In a survey drone, one floor between two upright frame plates carries the power board, the camera and the autopilot.

Datum: centre line, front edge of the board, bottom edge of the plates; y aft, z up.

- The plates are 3 mm thick and 79 apart. Each has notches in its bottom edge, 12.3 long and 2.1 high, at y = 64 and 232.
- Board: 76 x 114 x 2, underside at z = 8, two holes at x = ±33.5, y = 109.5. It is fitted through a hatch above, where its front edge is out of a screwdriver's reach.
- Camera: up to 0.7 kg, underside at z = 23, holes on 56 x 109 round y = 176. Its lens, 60 across, reaches down through the floor.
- Autopilot: 70 g, underside at z = 21, holes on 53 x 24 round y = 275.
- Jolts of 3 g.
- Another tray ends at y = -4.1.
- 100 a year.

Three units sit at three heights. A cut sheet would need ten loose spacers and two clips, so I print floor, posts and hooks as one piece in PA12.

The floor is 2 mm thick and 298 mm long. Two tabs a side enter the plates' notches and set its place. Along each side a flange 7 mm high is bonded to the plate. The camera's 0.7 x 9.81 x 3 = 21 N thus goes into long glue lines and not just into the tabs.

Ten posts, 7 mm across, rise to the units' undersides. They have 2.3 mm cores for 2.9 mm tapping screws. Each camera post carries about 5 N.

The board's front edge can't be screwed, so it slides under two hooks with 2 mm lips and 0.3 mm of play. Two screws then hold its rear.

Large windows save weight. The camera's is 64 mm wide, which clears the 60 mm lens.

The part in CadQuery (millimetres):

```python
"""Equipment tray. The origin lies on the centre line, 44 aft of the board's front edge and 51 above the bottom edge of the frame plates."""

import cadquery as cq

GLUE = 0.1
PLY = 3
PRINT_PLAY = 0.3
SIDES = (1, -1)
ST29_CORE = 2.3
BAY_W = 79
FLOOR_Z = -51
TAB_L = 12
TRAY_TABS = {"battery": (-182, -94), "equipment": (20, 188)}
TRAY_FRONT = -48
TRAY_REAR = 250
TRAY_T = 2
POST_D = 7
HOOK_T = 3.5
HOOK_LIP = 2
BOARD_L = 114
BOARD_T = 2
BOARD_Y = 13
BOARD_Z = -43
BOARD_HOLES = (67, 105)
CAMERA_Y = 132
CAMERA_Z = -28
CAMERA_HOLES = (56, 109)
LENS_D = 60
PILOT_Y = 231
PILOT_Z = -30
PILOT_HOLES = (53, 24)
TRAY_WINDOWS = {BOARD_Y: (56, 102, 10), CAMERA_Y: (LENS_D + 4, 90, 16), PILOT_Y - 3: (38, 28, 10)}


def grid(pitch, x=0, y=0):
    return [(x + i * pitch[0] / 2, y + j * pitch[1] / 2) for j in (-1, 1) for i in (-1, 1)]


def tabbed(y0, y1, tab_ys):
    """A floor between the two upright frame plates, with tabs through them."""
    floor = cq.Workplane("XY", origin=(0, 0, FLOOR_Z))
    plate = floor.center(0, (y0 + y1) / 2).rect(BAY_W - GLUE, y1 - y0).extrude(TRAY_T)
    tabs = floor.pushPoints([(0, y) for y in tab_ys]).rect(BAY_W + 2 * PLY, TAB_L).extrude(TRAY_T)
    return plate.union(tabs)


def equipment_posts():
    """Posts that take a screw: the board's rear two, four of the camera and four of the autopilot."""
    seats = ((grid(BOARD_HOLES, 0, BOARD_Y)[2:], BOARD_Z), (grid(CAMERA_HOLES, 0, CAMERA_Y), CAMERA_Z), (grid(PILOT_HOLES, 0, PILOT_Y), PILOT_Z))
    return [(x, y, z) for spots, z in seats for x, y in spots]


tray = tabbed(TRAY_FRONT, TRAY_REAR, TRAY_TABS["equipment"])
for y, (width, length, radius) in TRAY_WINDOWS.items():
    window = cq.Workplane("XY", origin=(0, y, FLOOR_Z)).rect(width, length).extrude(TRAY_T).edges("|Z").fillet(radius)
    tray = tray.cut(window)

outer, inner = (BAY_W - GLUE) / 2, BAY_W / 2 - 1.2
for side in SIDES:  # bonding flanges
    flange = (
        cq.Workplane("XY", origin=(side * (outer + inner) / 2, (TRAY_FRONT + TRAY_REAR) / 2, FLOOR_Z))
        .rect(outer - inner, TRAY_REAR - TRAY_FRONT)
        .extrude(BOARD_Z - 1 - FLOOR_Z)
    )
    tray = tray.union(flange)

for x, y, z in equipment_posts():
    tray = tray.union(cq.Workplane("XY", origin=(x, y, FLOOR_Z)).circle(POST_D / 2).extrude(z - FLOOR_Z))
    tray = tray.cut(cq.Workplane("XY", origin=(x, y, z)).circle(ST29_CORE / 2).extrude(-9))

edge, top = BOARD_Y - BOARD_L / 2 - PRINT_PLAY, BOARD_Z + BOARD_T + PRINT_PLAY
for x, y in grid(BOARD_HOLES, 0, BOARD_Y)[:2]:  # the board's front edge slides under two hooks
    hook = (
        cq.Workplane("YZ", origin=(x, 0, 0))
        .polyline([(edge - HOOK_T, FLOOR_Z), (y, FLOOR_Z), (y, BOARD_Z), (edge, BOARD_Z), (edge, top), (edge + HOOK_LIP, top), (edge + HOOK_LIP + 0.6, top + 0.6),
                   (edge + HOOK_LIP + 0.6, top + HOOK_LIP), (edge - HOOK_T, top + HOOK_LIP)])
        .close()
        .extrude(POST_D / 2, both=True)
    )
    tray = tray.union(hook)

result = tray
```
